- Closes a holder port of a vacuum chamber or storage station when no holder is in it.
- Datum: the mouth of the port's stainless sleeve; depths run inward.
- Sleeve: 15.25 mm guide bore to 122 mm, a lead-in from 13 to 12 mm, then a 12 mm seal bore from 124 to at least 133 mm. The way beyond is free.
- Seal: FKM O-ring 9.5 x 1.5 mm, to sit 130 mm deep.
- Cap, handled by the user: it stops on the mouth. Its 15 mm spigot reaches 10 mm in and has an M6 thread 17 mm deep.
- Forces: vacuum draws the rod in with 0.101 x 113 mm² = 11 N; nitrogen pushes it out with at most 0.03 x 113 = 3.4 N. Ring friction is about 5 N (estimate, to be tested).
- It is pulled and pushed by hand, often, and its inner end sees clean vacuum and oxygen plasma products.
- 240 a year.

All working diameters share one axis, so this is a lathe part. I use 6061 because the rod is lifted out by hand, and plate it with 8 µm of nickel, since bare aluminium would scuff in a steel sleeve and shed particles.

The groove is 2 mm wide with a 9.7 mm root. In the 12 mm bore that leaves 1.15 mm for the 1.5 mm cord, a squeeze of 23%. The lands beside it are 11.92 mm, close enough to keep the ring centred. Behind them a 15 mm barrel, 109 mm long, runs in the guide bore with 0.25 mm of play.

The rod ends 144 mm deep, 14 mm past its ring, because nothing further in needs filling. Its nose tapers from 7 mm up to the land and finds the seal bore by itself.

The tail is M6 and 15 mm long. A 2 mm relief at its root lets the barrel's shoulder seat flat on the cap's spigot.

CAD program (build123d, mm):

```python
"""Blanking rod. z = 0 is where a holder's tip would be; z runs outward, and the sleeve's mouth lies at z = 240."""

from build123d import *

G18, G14, N_THREAD = 9.728, 13.157, 15.88  # ISO 228 G1/8 and G1/4; 5/8-24 of an N jack
PITCH = {2: 0.4, 2.5: 0.45, 3: 0.5, 4: 0.7, 5: 0.8, 6: 1, 8: 1.25, 10: 1.5, 20: 1, 30: 1.5, G18: 0.907, G14: 1.337, N_THREAD: 1.058}
GROOVE = {1.5: (2, 1.15), 2: (2.7, 1.55), 2.5: (3.3, 1.95), 3: (3.9, 2.3), 3.5: (4.6, 2.65)}  # cord: width, squeezed height
SEAL_BORE = 12
SEAL_AT = 110
SEAL_END = 116
BARREL_D, HOLDER_L = 15, 240  # from the tip to the grip
CAP_SPIGOT = (BARREL_D, 10)
PLUG_TAIL = (6, 15)
PLUG_START, PLUG_END = SEAL_AT - 14, HOLDER_L - CAP_SPIGOT[1]  # a blanking rod ends just past its seal
NOSE_D = 7
ROD_PLAY = 0.08


def profile(plane, points):
    """A closed outline whose face looks along the plane's normal."""
    turn = sum(a[0] * b[1] - a[1] * b[0] for a, b in zip(points, [*points[1:], points[0]]))
    with BuildSketch(plane) as outline:
        Polygon(*(points if turn > 0 else points[::-1]), align=None)
    return outline.sketch


def turned(points, mode=Mode.ADD):
    """A half section of (radius, z), revolved about z."""
    revolve(profile(Plane.XZ, points), axis=Axis.Z, mode=mode)


def rod_outline(barrel, length, tail):
    """From the seal on: land with its groove, barrel, relief and the threaded tail."""
    land, root, (thread, thread_l) = (SEAL_BORE - ROD_PLAY) / 2, SEAL_BORE / 2 - GROOVE[1.5][1], tail
    a, b, relief = SEAL_AT - GROOVE[1.5][0] / 2, SEAL_AT + GROOVE[1.5][0] / 2, thread / 2 - 0.7 * PITCH[thread]
    neck = length + 2 * PITCH[thread]
    return [(land, SEAL_AT - 6), (land, a), (root, a), (root, b), (land, b), (land, SEAL_END + 2), (barrel / 2, SEAL_END + 5), (barrel / 2, length),
            (relief, length), (relief, neck), (thread / 2, neck), (thread / 2, length + thread_l - 1), (thread / 2 - 1, length + thread_l), (0, length + thread_l)]


with BuildPart() as rod:
    turned([(0, PLUG_START), (NOSE_D / 2, PLUG_START), *rod_outline(BARREL_D, PLUG_END, PLUG_TAIL)])

result = rod.part
```
